A sealed 12 kV vacuum interrupter needs a fixed terminal that carries current from an outside conductor, through its lower steel cap, to the fixed contact. Heights are from the terminal face.

- Conductor: flat 44 mm pad, one central M16 bolt at 60 N·m, two 6 mm pins 31 mm apart across the axis. This joint must keep a low resistance in air for 20 years.
- Cap: 44 mm hole in a floor from 7.5 to 8.5 mm; its rim reaches down to 4 mm. The joint must be vacuum-tight.
- Shield: 0.6 mm sheet with a 50 mm hole, lying on the cap's floor inside.
- Contact cup: hub 35.9 mm across, its face at 34.8 mm, with a 24 mm socket 3.1 mm deep.
- Current: 1,250 A at no more than 3.5 A/mm²; 31.5 kA for 4 s.
- Axial push from the contact: 3,446 N (breaker's spring 3,300, atmosphere 140, bellows 6).
- Assembly: furnace runs at 830 °C and 750 °C.
- Quantity: 20,000 a year.

The stem is conductor, bolt anchor and vacuum wall in one, so it is oxygen-free copper, which gives off little gas. It is forged, then turned: cutting it from 50 mm bar would turn over half the metal into chips.

A 49.8 mm flange rests on the cap's floor, sets the height and gives the braze a wide land. It also centres the shield. At the other end a 23.9 mm spigot enters the cup, 0.1 mm short of the socket's floor to leave room for filler foil.

The 30 mm shank keeps 506 mm² beside the thread: 1,250 / 506 = 2.5 A/mm². A 24 mm shank would reach 5.

The furnace leaves the copper soft, and the bolt pulls 60 / (0.2 × 0.016) = 18.8 kN, so the thread is 26 mm deep. The drill point still leaves 3.3 mm of copper below the spigot's end. The pin holes stop after 6 mm, 4.5 mm short of the vacuum side.

The terminal is silvered after the furnace, since silver on copper melts near 780 °C.

The model, in build123d:

```python
"""Fixed stem."""

from math import radians, tan
from build123d import *

BORED, PUNCHED = 0.1, 0.2  # play for braze, off the spigot in such a hole
EDGE = 0.3
ENVELOPE_H = 132
CAP_H = 9.5
CAP_SINK = 3.5
CAP_T, CAP_HOLE = 1, 44
FLANGE_D, FLANGE_T = 50, 2  # the shield's hole, and the thickness of the flange in it
SCREEN_T = 0.6
STEM_D = 30
TERMINAL_THREAD, TERMINAL_PITCH = 16, 2  # ISO 261 M16 for the conductor
TERMINAL_DEPTH = 26
DRILL_PAST, DRILL_POINT = 6, 140
COUNTERSINK = 1
TERMINAL_PROUD, TERMINAL_FILLET = 4, 3
PIN_HOLE, PIN_DEPTH, PIN_CIRCLE = 6, 6, 31  # for ISO 8752 pins in the conductor, which take the bolt's torque
SPIGOT_D, FOIL = 24, 0.1
CUP_H = 18
DISC_T = 4
BELLOWS_H = 66
CUFF, LEAD_IN = 2, 0.5
CAP_FLOOR = CAP_H - CAP_SINK
CUFF_SEAT = CUFF + LEAD_IN
HUB_H = SCREEN_T + CUFF_SEAT
Z_ENVELOPE = TERMINAL_PROUD + CAP_H
Z_UPPER_CAP = Z_ENVELOPE + ENVELOPE_H
Z_FLOOR = Z_ENVELOPE - CAP_FLOOR + CAP_T
Z_CEILING = Z_UPPER_CAP + CAP_FLOOR - CAP_T
Z_BELLOWS = Z_CEILING - FLANGE_T - BELLOWS_H
Z_STEM = Z_BELLOWS - SCREEN_T
Z_CONTACT = Z_STEM - CUP_H - DISC_T
FIXED_SHOULDER = Z_CONTACT - DISC_T - CUP_H - HUB_H
FIXED_H = FIXED_SHOULDER + HUB_H - FOIL


def shaft_r(hole, play=BORED):
    """Radius of the spigot that is brazed into a hole."""
    return (hole - play) / 2


def corners(sketch, *points):
    return [sketch.vertices().sort_by_distance(point)[0] for point in points]


def tapped_hole(d, pitch, depth):
    """The room of a countersunk blind thread, from z = 0 upward."""
    core, drilled = (d - pitch) / 2, depth + DRILL_PAST
    with BuildPart() as hole:
        with BuildSketch(Plane.XZ):
            Polygon((0, 0), (d / 2 + COUNTERSINK, 0), (d / 2, COUNTERSINK), (d / 2, depth), (core, depth),
                    (core, drilled), (0, drilled + core / tan(radians(DRILL_POINT / 2))), align=None)
        revolve(axis=Axis.Z)
    return hole.part


foot, flange, shank, spigot = shaft_r(CAP_HOLE, PUNCHED), shaft_r(FLANGE_D, PUNCHED), STEM_D / 2, shaft_r(SPIGOT_D)
root = Z_FLOOR + FLANGE_T
thread = tapped_hole(TERMINAL_THREAD, TERMINAL_PITCH, TERMINAL_DEPTH)
with BuildPart() as stem:
    with BuildSketch(Plane.XZ) as section:
        Polygon((0, 0), (foot, 0), (foot, Z_FLOOR), (flange, Z_FLOOR), (flange, root), (shank, root),
                (shank, FIXED_SHOULDER), (spigot, FIXED_SHOULDER), (spigot, FIXED_H), (0, FIXED_H), align=None)
        fillet(corners(section, (shank, root)), TERMINAL_FILLET)
        chamfer(corners(section, (foot, 0), (flange, root), (shank, FIXED_SHOULDER), (spigot, FIXED_H)), EDGE)
    revolve(axis=Axis.Z)
    add(thread, mode=Mode.SUBTRACT)
    with PolarLocations(PIN_CIRCLE / 2, 2):
        Hole(PIN_HOLE / 2, PIN_DEPTH)

result = stem.part
```
